Five flat keys on an instrument panel need a layer that holds the flexible top foil off the key circuit until a finger presses. Origin at the panel's middle, mm.

- The panel below is 293 × 114, corner radius 3, and level.
- Contact pads on the top foil's back, 26.6 × 12.1 × 0.05, at y -37, x -50.5 to 69.5, step 30. They must close also when pressed 9 from the key's middle, after 0.2 to 0.6 of travel.
- Air under the keys: the key circuit has a hole of 1 under each key, 12 left of its middle, open to the case through the panel.
- Displays with faces 50.3 × 19 and digits 14.1 high at (-35.3, 29) and (40, 29). Lamp legends 6 × 2.8: x 0.2, y 21.65, 36.35; x 75.5, y 21.65 to 36.35, step 4.9.
- Sockets with 12 necks and 14.5 flanges: x -114.5, -95.5; y -31 to 32.6, step 21.2.
- Switch at (114, -30): 21.7 × 29.8 over its catches, rim 25 × 31.
- Thickness available: 0.57, with adhesive.
- Bonded on both faces; finger force up to 5 N.
- Yearly need: 400.

Travel is the layer's thickness less the pad's. At 0.3 mm, adhesive included, the key closes after 0.25 mm, inside the range and within the 0.57 mm available.

Each key opening is 27 × 12.5 mm, 0.2 mm larger than the pad all round. The pad can therefore bend down under the finger, and a press off the middle still closes the key. At 30 mm pitch this leaves 3 mm bars, which hold the top foil between neighbouring keys. Key corners are rounded to 1.5 mm. The air under a key leaves through the hole in the circuit, so the layer needs no channels.

PET film keeps its thickness and takes adhesive on both faces. The outline and openings are cut in one pass, with no die to pay for at 400 a year.

Display windows are 50.5 × 18.5 mm: they hide 0.25 mm of each display's face at top and bottom, and stay 2.2 mm clear of the digits there. Socket holes are 12.2 mm, hidden under the flanges. The switch opening, 22.4 × 29.9 mm, lets the catches through and still lies 0.55 mm under the rim at each end. The outer edge stays 0.2 mm inside the panel's.

CAD program (CadQuery, mm):

```python
"""Key spacer. Open under the whole face of each key."""

import cadquery as cq

WIDTH = 300
HEIGHT = 120
WALL = 3
BEND_R = 3
PLATE_PLAY = 0.5
PLATE_W, PLATE_H, PLATE_R = WIDTH - 2 * (WALL + PLATE_PLAY), HEIGHT - 2 * WALL, BEND_R
SPACER_T = 0.3
FILM_INSET = 0.2
FILM = (PLATE_W - 2 * FILM_INSET, PLATE_H - 2 * FILM_INSET)
SOCKET_X, SOCKET_Y, SOCKET_PAIR, SOCKET_PITCH = -105, -31, 19.05, 21.2
SOCKET_FILM_HOLE = 12.2
RED_SOCKETS, BLACK_SOCKETS = [[(SOCKET_X + side * SOCKET_PAIR / 2, SOCKET_Y + row * SOCKET_PITCH) for row in range(4)] for side in (-1, 1)]
WINDOW, WINDOWS = (50.5, 18.5), [(-35.3, 29), (40, 29)]
LAMP_WINDOW, LAMP_OFFSET, LAMP_PITCH = (6, 2.8), 35.5, 4.9  # plain windows for the lit legends
LAMPS = [(x + LAMP_OFFSET, y + row * LAMP_PITCH) for (x, y), rows in zip(WINDOWS, [(1.5, -1.5), (1.5, 0.5, -0.5, -1.5)]) for row in rows]
KEY, KEY_R, KEY_X, KEY_Y, KEY_PITCH = (27, 12.5), 1.5, 9.5, -37, 30
KEYS = [(KEY_X + n * KEY_PITCH, KEY_Y) for n in range(-2, 3)]
ROCKER_AT = (114, -30)
ROCKER_FILM_CUT = (22.4, 29.9)


def film_outline():
    """The sheet with its socket holes and switch opening."""
    sockets = cq.Workplane("XY").pushPoints(RED_SOCKETS + BLACK_SOCKETS).circle(SOCKET_FILM_HOLE / 2).extrude(SPACER_T)
    rocker = cq.Workplane("XY").center(*ROCKER_AT).rect(*ROCKER_FILM_CUT).extrude(SPACER_T)
    return (
        cq.Workplane("XY")
        .rect(*FILM)
        .extrude(SPACER_T)
        .edges("|Z")
        .fillet(PLATE_R)
        .cut(sockets)
        .cut(rocker)
    )


def windows(size):
    return (
        cq.Workplane("XY")
        .pushPoints(WINDOWS)
        .rect(*size)
        .extrude(SPACER_T)
        .pushPoints(LAMPS)
        .rect(*LAMP_WINDOW)
        .extrude(SPACER_T)
    )


keys = cq.Workplane("XY").pushPoints(KEYS).rect(*KEY).extrude(SPACER_T).edges("|Z").fillet(KEY_R)

result = film_outline().cut(windows(WINDOW)).cut(keys)
```
